This part fixes a plastic blade disc to the shaft of a robotic mower's cutter motor.

Datum: the disc's upper face, on the shaft axis; z up, mm.

- Shaft from above: 8 diameter, with a 10 mm shoulder at z 9 and a flat 3.5 from the axis. It ends at z -2 and has an M4 thread in its end.
- Disc: 2.5 thick, bore 14.2, three 4.5 holes on a 26 circle, for M4 screws from below.
- An M4 end screw with a 12 mm washer is available.
- Overhead, screw heads come down to z 10.3.
- Speed 3,200 rpm; motor torque up to 0.16 N·m. If one blade is lost, the others pull sideways with 20 N.
- The disc must run true and come off for service.
- Wet grass. 30,000 a year.

Running true decides the process. Seat, centring spigot and bore are turned and reamed in one set-up, so they are square to each other without further care. Aluminium 6061-T6 cuts fast, resists wet grass and, unlike plastic, does not creep under a clamped shoulder.

The flange is 36 mm across and 9 high, which fills the space from disc to shoulder. A 14 mm spigot, 2.5 long, centres the disc. It ends 0.5 mm beyond the shaft, so the washer draws the hub against the shoulder and not itself against the shaft. A small countersink, 0.4 mm, clears the root of that shoulder.

An M4 set screw bears on the flat as a second hold. At 0.16 N·m the flat presses the rim of its tip, 1.25 mm off centre, with about 130 N. The three tapped holes let the disc come off from below while the hub stays in place.

CAD program (CadQuery, mm):

```python
"""Disc hub. The disc's seat is at z = 0."""

import cadquery as cq

CUT_SHAFT_D = 8
HUB_LEAD_IN = 0.4
DISC_PCD = 26
DISC_HUB, DISC_SPIGOT = (36, 9), (14, 2.5)

(d, h), (spigot, low), bore = DISC_HUB, DISC_SPIGOT, CUT_SHAFT_D / 2

hub = (
    cq.Workplane("XZ")
    .polyline([
        (bore, -low),
        (spigot / 2 - 0.5, -low),
        (spigot / 2, 0.5 - low),
        (spigot / 2, 0),
        (d / 2 - 0.5, 0),
        (d / 2, 0.5),
        (d / 2, h),
        (bore + HUB_LEAD_IN, h),
        (bore, h - HUB_LEAD_IN),
    ])
    .close()
    .revolve(360, (0, 0, 0), (0, 1, 0))
    .faces(">Z")
    .workplane(origin=(0, 0, h))
    .polarArray(DISC_PCD / 2, 60, 360, 3)
    .hole(4)  # M4
)
hub = hub.cut(cq.Workplane("YZ", origin=(0, 0, h / 2)).circle(2).extrude(d))  # M4, for the set screw

result = hub
```
